Each of a drone's four motors hangs upside down under an arm. Design what holds it there.

The arm is a 2.66 mm plate on edge. Its lower edge is straight at this spot, and two 3.2 holes lie 4.5 and 13.5 above that edge, on a line square to it. The motor sits below this line, its centre within 1 of it. Its shaft leans 5° out of the plate's plane, to one side on two arms and to the other side on the other two; one part should serve all four.

The motor is 29 across, with four M3 threads on a cross, 8 from its centre, two of them in line with the arm. Screws may enter it by 3.5 at most. The end of its shaft needs a free space 5 across and 1 deep. Thrust is 11 N, upward, at up to 26,000 rpm. It sits in the draught and should weigh little. We build 600 a year.

A fork astride the plate, on a round foot, puts the motor straight under the arm. It is milled from 6061 and anodised: stiff at 26,000 rpm, and 600 a year need no casting tool.

The lean is cut into the foot. It is 29 across and 3.9 thick in the middle, and its underside slopes by 5°, from 2.6 to 5.2. Turned half round, the same piece leans the other way, so one part fits all arms.

The slot is 2.8 wide between cheeks of 1.5, which taper upward and take two M3 screws through the arm.

Under every motor screw the foot is 2.7 thick, so an M3 × 6 enters the motor by 3.3. Two screws lie under the arm, in open notches, and are tightened before the arm goes in. The other two have bays beside the fork; the foot is shifted 0.6 so that a key passes the leaning cheeks.

Four shallow pockets on the motor's side save weight, and a 6 mm recess clears the shaft.

The model, in build123d:

```python
"""Motor mount. A fork astride the arm, on a wedge-shaped foot; turned half round, it fits the arms of the other hand.

x runs along the arm. z = 0 is the middle of the foot's underside, and the arm's lower edge lies at z = 6.5.
"""

import math
from build123d import *

SIDES = (1, -1)
UP = (Align.CENTER, Align.CENTER, Align.MIN)
M3_HOLE = 3.2
ARM_T = 2.66
LEAD_IN = 0.6
MOTOR_TWIST = 5
MOTOR_CROSS = 16  # 2306 outrunner: four M3 on a cross, which a screw may enter by 3.5
MOTOR_SCREWS = [(s * MOTOR_CROSS / 2, 0) for s in SIDES] + [(0, s * MOTOR_CROSS / 2) for s in SIDES]
MOUNT_D, MOUNT_T, MOUNT_H, MOUNT_SEAT, MOUNT_CHEEK = 29, 3.9, 28.5, 6.5, 1.5
MOUNT_GRIP, MOUNT_NOTCH_W, MOUNT_BAY = 2.7, 6.35, (12, 3, 10.9)  # seats of the motor's screws; the bay's diameter, height and place
MOUNT_OFFSET = 0.6  # of the foot, so that a key passes the leaning fork on both sides
MOUNT_FOOT_W, MOUNT_TOP_R, MOUNT_SLOT, MOUNT_OPENING = 13, 3.5, round(ARM_T + 0.1, 1), 6
MOUNT_POCKET, MOUNT_POCKET_PITCH = (8.5, 1.8), 13.2  # four lighten the foot, on the motor's side
MOUNT_SCREW_Z, MOUNT_TIE_Z, MOUNT_TIE_D, MOUNT_ROOT_R, MOUNT_RECESS = (11, 20), 26, 2, 3.3, 1.5


def sin(a):
    return math.sin(math.radians(a))


def cos(a):
    return math.cos(math.radians(a))


def symmetric(half):
    """A whole outline from its half at positive x."""
    return [*half, *[(-p[0], *p[1:]) for p in reversed(half)]]


def outline(corners):
    """A face from corners (x, y) or (x, y, radius)."""
    ends = []
    for before, at, after in zip([corners[-1], *corners], corners, [*corners[1:], corners[0]]):
        p = Vector(at[:2])
        a, b = (Vector(before[:2]) - p).normalized(), (Vector(after[:2]) - p).normalized()
        r, half = at[2] if len(at) > 2 else 0, a.get_angle(b) / 2
        reach = r * cos(half) / sin(half)
        ends.append((p + a * reach, p + (a + b).normalized() * (r / sin(half) - r), p + b * reach) if r else (p,))
    edges = []
    for this, following in zip(ends, [*ends[1:], ends[0]]):
        if len(this) == 3:
            edges.append(Edge.make_three_point_arc(*this))
        edges.append(Edge.make_line(this[-1], following[0]))
    face = Face(Wire(edges))
    return face if face.normal_at().Z > 0 else -face


def block(x, y, z):
    """A box between two values on each axis."""
    low, high = [min(v) for v in (x, y, z)], [max(v) for v in (x, y, z)]
    return Solid.make_box(*(b - a for a, b in zip(low, high)), Plane(low))


def rod(a, b, d):
    """A cylinder from a to b."""
    way = Vector(b) - Vector(a)
    return Solid.make_cylinder(d / 2, way.length, Plane(a, z_dir=way))


def span(width, middle=0):
    return middle - width / 2, middle + width / 2


MOUNT_FOOT = Pos(0, -MOUNT_OFFSET) * Rot(-MOTOR_TWIST, 0, 0)


def mount_cheek():
    """The tapered upright with its flared root, seen across the arm."""
    toe = MOUNT_FOOT_W / 2 + MOUNT_ROOT_R
    return outline(symmetric([(toe, MOUNT_T - 1), (toe, MOUNT_T), (MOUNT_FOOT_W / 2, MOUNT_T, MOUNT_ROOT_R), (MOUNT_TOP_R, MOUNT_H, MOUNT_TOP_R - 0.5)]))


foot = Plane(MOUNT_FOOT)
with BuildPart() as part:
    with BuildSketch(Plane.XY.offset(MOUNT_T)):
        with Locations((0, -MOUNT_OFFSET)):
            Circle(MOUNT_D / 2)
    extrude(amount=-2 * MOUNT_T)
    split(bisect_by=foot)
    with BuildSketch(Plane.XZ):
        add(mount_cheek())
    extrude(amount=MOUNT_SLOT / 2 + MOUNT_CHEEK, both=True)
    add(block(span(MOUNT_D), span(MOUNT_SLOT), (MOUNT_SEAT - 0.1, MOUNT_H + 1)), mode=Mode.SUBTRACT)
    with BuildSketch(Plane.YZ):  # lead-in for the arm
        add(outline([(MOUNT_SLOT / 2 + LEAD_IN, MOUNT_H), (-MOUNT_SLOT / 2 - LEAD_IN, MOUNT_H), (0, MOUNT_H - MOUNT_SLOT / 2 - LEAD_IN)]))
    extrude(amount=MOUNT_D / 2, both=True, mode=Mode.SUBTRACT)
    with BuildSketch(foot.offset(MOUNT_GRIP)):  # notches for the two screws under the arm
        with GridLocations(2 * MOTOR_CROSS, 0, 2, 1):
            SlotCenterToCenter(MOTOR_CROSS, MOUNT_NOTCH_W)
    extrude(amount=MOUNT_H, mode=Mode.SUBTRACT)
    with BuildSketch(foot.offset(MOUNT_GRIP)):  # bays for the two beside the fork
        with GridLocations(0, 2 * MOUNT_BAY[2] + MOUNT_D, 1, 2):
            SlotCenterToCenter(MOUNT_D, MOUNT_BAY[0], rotation=90)
    extrude(amount=MOUNT_BAY[1], mode=Mode.SUBTRACT)
    with Locations(foot):
        with Locations(*MOTOR_SCREWS):
            Cylinder(M3_HOLE / 2, MOUNT_GRIP, align=UP, mode=Mode.SUBTRACT)
        Cylinder(MOUNT_OPENING / 2, MOUNT_RECESS, align=UP, mode=Mode.SUBTRACT)  # clears the shaft's screw
        with GridLocations(MOUNT_POCKET_PITCH, MOUNT_POCKET_PITCH, 2, 2):
            Cylinder(MOUNT_POCKET[0] / 2, MOUNT_POCKET[1], align=UP, mode=Mode.SUBTRACT)
    for z, d in [*[(z, M3_HOLE) for z in MOUNT_SCREW_Z], (MOUNT_TIE_Z, MOUNT_TIE_D)]:
        add(rod((0, -MOUNT_D, z), (0, MOUNT_D, z), d), mode=Mode.SUBTRACT)

result = part.part
```
